Piston with a forked arm for a scotch-yoke actuator. Two identical ones face each other in a 68 bore, half a turn apart about the shaft; 16,000 a year. Datum: bore axis, abreast of the roller pin; X toward the nose, Z along the shaft; mm.

- Pin 8 x 40 along Z at Y 19.5, roller 11 x 16.5; load 3.4 kN.
- The shaft's axis passes from X 18.8 (outer stop) to -21.7 (inner stop).
- Around the shaft: yoke, Z ±8, radius 32.4; sleeves of diameter 26.25 above and below it, on which the arm must roll, loaded 2.4 kN each.
- Outer stop: cap ring, 63 to 67.3 across, at X -60.2, with a recess 8.7 deep behind it. Inner stop: the other piston.
- Fit a guide ring 5.6 x 1.5, a seal band 3.2 x 1.5 over an O-ring 61 x 2.5, and two pads 21 x 13 that slide on the bore beside the pin.
- 8.4 bar.

Head, fork and hollows in one light piece, 16,000 times a year, suit die casting in A380. Only working faces are machined.

The 67 mm rim carries two grooves: the guide ring takes the tilt, so the seal band only seals. The rim's turned back is the outer stop.

Two cheeks straddle the yoke, 16.8 mm apart. Their inner sides are milled to a track 13.2 mm from the axis, 0.1 mm off the sleeves. The nose ends at X 21.6, so behind its bevel the track still reaches 2.2 mm past the shaft's axis at the outer stop. The head is a cup that the other piston's nose enters, which keeps the pair short. A milled land on its floor is the inner stop.

Slides core the cheeks out to channels; gussets and a rib lead their load into the head. Pockets hold the pads at 32° either side of the arm.

The weak spot is the 2.3 mm wall between pin hole and track. A smaller pin would thicken it but load the hole harder.

The part in build123d (millimetres):

```python
"""Piston."""

from math import cos, radians, sin, tan
from build123d import *

EDGE, SMALL_EDGE = 0.5, 0.3  # edge breaks and lead-ins
BORE = 68
CRANK = 19.5  # from the bore's axis to each piston pin
SWING, OVERTRAVEL = 90, 1  # the stops lie beyond open and shut, so that play doesn't keep the valve off its seat
CANT = 2  # the swing leans toward shut, where the valve needs most torque and friction takes most
PIN_OPEN, PIN_SHUT, PIN_OUT, PIN_IN = (CRANK * tan(radians(SWING / 2 + over + lean)) for over in (0, OVERTRAVEL) for lean in (-CANT, CANT))
BODY_LENGTH = 162
BUSH_SEAT = 26.5
CAP_DRAFT = 1.5
SPIGOT_LENGTH = 2
YOKE_THICK = 16
FORK = YOKE_THICK + 0.8
PIN = 8
PIN_HOLE = 8.02
BUSH_PLAY = 0.25  # in its seat: the acetal swells with damp, and outgrows the body by 0.14 at 80 C
SLEEVE = BUSH_SEAT - BUSH_PLAY
SLEEVE_PLAY = 0.1
RIM, RIM_LAND = BORE - 1, 1.3
GUIDE_RING_THICK = 1.5
GUIDE_RING_PLAY = 0.08
GUIDE_GROOVE_WIDTH = 5.7
GUIDE_GROOVE = BORE - GUIDE_RING_PLAY - 2 * GUIDE_RING_THICK
BAND_GROOVE_WIDTH = 3.4
PISTON_RING = 61
RIM_BACK = -(BODY_LENGTH / 2 - SPIGOT_LENGTH - PIN_OUT)  # turned: it meets the cap's spigot at the outer stop
RIM_FRONT = RIM_BACK + 3 * RIM_LAND + GUIDE_GROOVE_WIDTH + BAND_GROOVE_WIDTH
GUIDE_RING_X, BAND_X = RIM_BACK + RIM_LAND + GUIDE_GROOVE_WIDTH / 2, RIM_FRONT - RIM_LAND - BAND_GROOVE_WIDTH / 2
CROWN, CROWN_HEIGHT, CROWN_WALL, RIM_FACED = 60, 8.1, 3.2, 61.6
CROWN_BACK = RIM_BACK - CROWN_HEIGHT
CUP, CUP_FLOOR, CUP_MOUTH, CUP_DRAFT, CAST_R = 55, CROWN_BACK + CROWN_WALL, 2, 3, 1.5
LAND_Y, LAND_LENGTH, LAND_WIDTH, LAND_CUTTER, LAND_FACE = -17.5, 31, 7, 8, CUP_FLOOR + 0.2  # milled: the other piston's nose meets it at the inner stop
NOSE = -LAND_FACE - 2 * PIN_IN
NOSE_START, NOSE_ROOT, NOSE_ROOT_R, NOSE_TIP_R, FORK_MOUTH = 3, 5.5, 26.7, 25, 7.5
ARM_R, ARM_FACE, CHEEK_OUT = BORE / 2 - 1, SLEEVE / 2 + SLEEVE_PLAY, 23.5
EYE_OUT, EYE_START = 20.5, -5  # the cheeks step down to the pin's ends
ARM_DRAFT, NOSE_DRAFT, ARM_STOCK, ARM_FILLET = 1.05, 2.5, 0.3, 0.6
ARM_FACE_START, ARM_FACE_R = -28, 3
FORK_CUTTER, FORK_PATH = 63, [(60, 3), (-6, 3), (-13, 0)]  # a side-and-face cutter sweeps the room for the yoke
BRIDGE_R, BRIDGE_END = 28, -24
GUSSET_Z, GUSSET_THICK, GUSSET_FOOT, GUSSET_R = 11.4, 4.4, -8.5, 15.5
RIB_Y, RIB_THICK, RIB_HEIGHT = -9, 3.4, 10
TROUGH_X, TROUGH_LENGTH, TROUGH_WIDTH, TROUGH_FLOOR, TROUGH_DRAFT, CORE_TIP_R = -26.3, 38, 4, 12.5, 3, 1  # slides core each cheek out to a channel
PIN_CORE, PIN_CORE_DEPTH = 7, 14
HOLLOW_Y, HOLLOW_Z, HOLLOW_R, HOLLOW_CORNER, HOLLOW_DEPTH = 15.6, 11, 27.2, 2.5, 19.5  # cored from the crown into each cheek's root
GUIDE_LENGTH, GUIDE_WIDTH, GUIDE_R, GUIDE_X, GUIDE_ANGLE, GUIDE_FLOOR = 21, 13, 3.5, -8.8, 32, 30.4  # the piston supports lie abreast of the pin


def slope(angle):
    return tan(radians(angle))


def half_section(points, plane=Plane.XZ):
    """The closed outline of a turned shape."""
    with BuildSketch(plane) as outline:
        Polygon(*points, align=None)
    return outline.sketch


def inside_corners(part):
    """The sharp edges of a part at which the metal closes round the air."""
    found = []
    for edge in part.edges():
        at = edge @ 0.5
        normals = [face.normal_at(at) for face in part.faces() if any(edge.is_same(e) for e in face.edges())]
        if len(normals) == 2 and normals[0].dot(normals[1]) < 0.95 and part.is_inside(at + (normals[0] - normals[1]) / 20):
            found.append(edge)
    return found


def piston_arm():
    """The forked arm as cast: every face has draft along X, and those that are milled have stock."""
    draft = slope(ARM_DRAFT)
    root, tip = CUP_FLOOR - 1, NOSE + ARM_STOCK

    def fork_face(x):
        return FORK / 2 - ARM_STOCK - draft / 2 * (FORK_MOUTH - x)

    def side_view(*stations):
        """Rows of x, lower z and upper z."""
        return half_section([(x, low) for x, low, _ in stations] + [(x, high) for x, _, high in reversed(stations)])

    # Two cheeks, which carry the pin
    with BuildPart() as cheek:
        with BuildSketch():
            Polygon((root, ARM_FACE - ARM_STOCK - draft / 2 * (tip - root)), (tip, ARM_FACE - ARM_STOCK), (tip, BORE), (root, BORE), align=None)
        extrude(amount=BORE)
        rows = [(x, fork_face(x), CHEEK_OUT - draft / 2 * x) for x in (-2 * BORE, EYE_START + EYE_OUT - CHEEK_OUT)]
        rows += [(x, fork_face(x), EYE_OUT - draft / 2 * x) for x in (EYE_START, FORK_MOUTH)]
        # Beyond the roller the fork opens out as a lead-in, and stays as cast
        rows += [(FORK_MOUTH + run, FORK / 2 + slope(NOSE_DRAFT) * run, rows[-1][2] - draft / 2 * run) for run in (1, NOSE)]
        extrude(side_view(*rows), amount=2 * BORE, both=True, mode=Mode.INTERSECT)

    # A gusset under each cheek, curved round the shaft's sleeves
    with BuildPart() as gusset:
        front = -PIN_IN - GUSSET_R
        with BuildSketch():
            Polygon((root, GUSSET_FOOT - 1), (front - GUSSET_R / 2, GUSSET_FOOT), (-PIN_IN, ARM_FACE + 1), (root, ARM_FACE + 1), align=None)
            with Locations((-PIN_IN, 0)):
                Circle(GUSSET_R, mode=Mode.SUBTRACT)
        extrude(amount=BORE)
        rows = [(x, GUSSET_Z - GUSSET_THICK / 2 + draft * (x - front), GUSSET_Z + GUSSET_THICK / 2 - draft * (x - front)) for x in (-2 * BORE, 0)]
        extrude(side_view(*rows), amount=BORE, both=True, mode=Mode.INTERSECT)

    # A rib across the cup leads the gussets' load into the rim
    with BuildPart() as rib:
        top, half = CUP_FLOOR + RIB_HEIGHT, RIB_THICK / 2
        wide = half + slope(NOSE_DRAFT) * (top - root)
        with BuildSketch():
            Polygon((root, RIB_Y - wide), (top, RIB_Y - half), (top, RIB_Y + half), (root, RIB_Y + wide), align=None)
        extrude(amount=BORE)

    # A bridge joins the cheeks behind the yoke's sweep
    with BuildPart() as bridge:
        with BuildSketch():
            Polygon((root, BRIDGE_R - draft * (BRIDGE_END - root)), (BRIDGE_END, BRIDGE_R), (BRIDGE_END, BORE), (root, BORE), align=None)
        extrude(amount=FORK, both=True)

    # Cheeks, gussets and rib stand on the cup's floor with fillets
    with BuildPart() as foot:
        add([cheek.part, gusset.part, rib.part])
        mirror(about=Plane.XY)
        with BuildSketch(Plane.YZ.offset(CUP_FLOOR)):
            Circle(1.5 * BORE)
        extrude(amount=-CROWN_WALL)
        fillet([e for e in inside_corners(foot.part) if e.center().X < CUP_FLOOR + EDGE or e.length > CRANK], ARM_FILLET)

    with BuildPart() as arm:
        add(cheek.part)
        mirror(about=Plane.XY)
        add(bridge.part)
        fillet([e for e in inside_corners(arm.part) if e.length > CRANK and e.center().Y < BORE / 2], ARM_FILLET)
        add(foot.part)

        # The arm follows the bore, and its nose fits the other piston's cup
        taper, inside_rim = (NOSE_ROOT_R - NOSE_TIP_R) / (NOSE - NOSE_ROOT), RIM_FRONT - 2 * CUP_MOUTH
        envelope = [
            (root + EDGE, 0), (root + EDGE, CUP / 2), (inside_rim, CUP / 2 + EDGE), (inside_rim, ARM_R), (NOSE_START, ARM_R - draft / 2 * (NOSE_START - inside_rim)),
            (NOSE_START, NOSE_ROOT_R + NOSE_ROOT - NOSE_START), (NOSE_ROOT, NOSE_ROOT_R), (NOSE + 1, NOSE_TIP_R - taper), (NOSE + 1, 0),
        ]
        revolve(half_section(envelope), Axis.X, mode=Mode.INTERSECT)
    return arm.part


def cheek_core(side):
    """The slide that cores the upper (1) or the lower (-1) cheek: a trough along its neutral line, and a lead for the pin's hole."""
    with BuildPart() as core:
        with BuildSketch(Plane.XY.offset(CHEEK_OUT + 1)):
            with Locations((TROUGH_X, CRANK)):
                SlotOverall(TROUGH_LENGTH, TROUGH_WIDTH)
        extrude(amount=TROUGH_FLOOR - CHEEK_OUT - 1, taper=TROUGH_DRAFT)
        fillet(core.faces().sort_by(Axis.Z)[0].edges(), CORE_TIP_R)
        with Locations((0, CRANK, CHEEK_OUT + 1)):
            Cone(PIN_CORE / 2 - slope(TROUGH_DRAFT) * PIN_CORE_DEPTH, PIN_CORE / 2, PIN_CORE_DEPTH, align=(Align.CENTER, Align.CENTER, Align.MAX))
        if side < 0:
            mirror(about=Plane.XY, mode=Mode.REPLACE)
    return core.part


def piston_casting():
    """The piston as it leaves the die, which parts at the back of the rim."""
    back = RIM_BACK - ARM_STOCK
    with BuildPart() as piston:
        # Head: a cup, open toward the shaft, its mouth bevelled for the other piston's nose
        with BuildSketch(Plane.XZ) as head:
            Polygon(
                (CROWN_BACK, 0), (CUP_FLOOR, 0), (CUP_FLOOR, CUP / 2 - slope(CUP_DRAFT) * (RIM_FRONT - CUP_MOUTH - CUP_FLOOR)), (RIM_FRONT - CUP_MOUTH, CUP / 2), (RIM_FRONT, CUP / 2 + CUP_MOUTH),
                (RIM_FRONT, RIM / 2 + ARM_STOCK), (back, RIM / 2 + ARM_STOCK + slope(CAP_DRAFT) * (RIM_FRONT - back)), (back, CROWN / 2),
                (CROWN_BACK, CROWN / 2 - slope(CUP_DRAFT) * (back - CROWN_BACK)), align=None,
            )
            fillet([v for v in head.vertices() if v.X <= CUP_FLOOR + 1e-6 and v.Y > 1], CAST_R)
            fillet(head.vertices().sort_by_distance((back, CROWN / 2, 0))[0], ARM_FILLET)
        revolve(axis=Axis.X)
        add(piston_arm())
        fillet([e for e in inside_corners(piston.part) if abs(e.center().X - RIM_FRONT) < 1e-3], ARM_FILLET)

        # Coring of the cheeks, from the sides and from the crown
        add([cheek_core(1), cheek_core(-1)], mode=Mode.SUBTRACT)
        with BuildPart(mode=Mode.SUBTRACT) as hollows:
            with BuildSketch(Plane.YZ.offset(CROWN_BACK)) as mouth:
                Circle(HOLLOW_R)
                with Locations((HOLLOW_Y, HOLLOW_Z)):
                    Rectangle(BORE, BORE, align=Align.MIN, mode=Mode.INTERSECT)
                fillet(mouth.vertices(), HOLLOW_CORNER)
            extrude(amount=HOLLOW_DEPTH, taper=NOSE_DRAFT)
            fillet(hollows.faces().sort_by(Axis.X)[-1].edges(), CORE_TIP_R)
            mirror(about=Plane.XY)

        # Stop land on the cup's floor
        with BuildSketch(Plane.YZ.offset(CUP_FLOOR)):
            with Locations((LAND_Y, 0)):
                SlotOverall(LAND_LENGTH, LAND_WIDTH, rotation=90)
        extrude(amount=LAND_FACE + ARM_STOCK - CUP_FLOOR)
    return piston.part


def guide_plane(side):
    """The floor of a piston support's pocket; side is 1 or -1."""
    outward = Vector(0, cos(radians(GUIDE_ANGLE)), side * sin(radians(GUIDE_ANGLE)))
    return Plane(Vector(GUIDE_X, 0, 0) + outward * GUIDE_FLOOR, x_dir=(1, 0, 0), z_dir=outward)


PISTON_GROOVES = {"guide ring": (GUIDE_GROOVE, GUIDE_RING_X, GUIDE_GROOVE_WIDTH), "sliding seal": (PISTON_RING, BAND_X, BAND_GROOVE_WIDTH)}

with BuildPart() as piston:
    add(piston_casting())

    # Turned rim: its back is the outer stop; one groove takes the guide ring, the other the sliding seal and its O-ring
    r = RIM / 2
    turned = [
        (CROWN_BACK, BORE), (CROWN_BACK, RIM_FACED / 2), (RIM_BACK, RIM_FACED / 2), (RIM_BACK, r - SMALL_EDGE), (RIM_BACK + SMALL_EDGE, r),
        (RIM_FRONT - SMALL_EDGE, r), (RIM_FRONT, r - SMALL_EDGE), (RIM_FRONT + 1, r - SMALL_EDGE), (RIM_FRONT + 1, BORE),
    ]
    with BuildSketch():
        Polygon(*turned, align=None)
        for root, x, width in PISTON_GROOVES.values():
            with Locations((x, root / 2)):
                Rectangle(width, CRANK, align=(Align.CENTER, Align.MIN))
    revolve(axis=Axis.X, mode=Mode.SUBTRACT)

    # Milled in one setting: the track for the shaft's sleeves, its lead-in, and both faces of the inner stop
    with BuildSketch() as track:
        Polygon(
            (ARM_FACE_START, 0), (NOSE + 1, 0), (NOSE + 1, BORE), (NOSE, BORE), (NOSE, ARM_FACE + EDGE), (NOSE - EDGE, ARM_FACE), (ARM_FACE_START, ARM_FACE), align=None,
        )
        fillet(track.vertices().sort_by_distance((ARM_FACE_START, ARM_FACE, 0))[0], ARM_FACE_R)
    extrude(amount=r, both=True, mode=Mode.SUBTRACT)
    with BuildSketch(Plane.YZ.offset(LAND_FACE)):
        with Locations((LAND_Y, 0)):
            SlotCenterToCenter(LAND_LENGTH - LAND_WIDTH, LAND_CUTTER, rotation=90)
    extrude(amount=1, mode=Mode.SUBTRACT)

    # Milled fork
    with BuildSketch():
        for a, b in zip(FORK_PATH, FORK_PATH[1:]):
            SlotCenterPoint((Vector(a) + Vector(b)) / 2, b, FORK_CUTTER)
    extrude(amount=FORK / 2, both=True, mode=Mode.SUBTRACT)

    # Reamed hole for the pin
    with Locations((0, CRANK, EYE_OUT)):
        CounterSinkHole(PIN_HOLE / 2, PIN / 2 + SMALL_EDGE, counter_sink_angle=90)

    # Pockets for the piston supports
    with BuildSketch(guide_plane(1), guide_plane(-1)):
        RectangleRounded(GUIDE_LENGTH, GUIDE_WIDTH, GUIDE_R)
    extrude(amount=GUIDE_WIDTH, mode=Mode.SUBTRACT)

result = piston.part
```
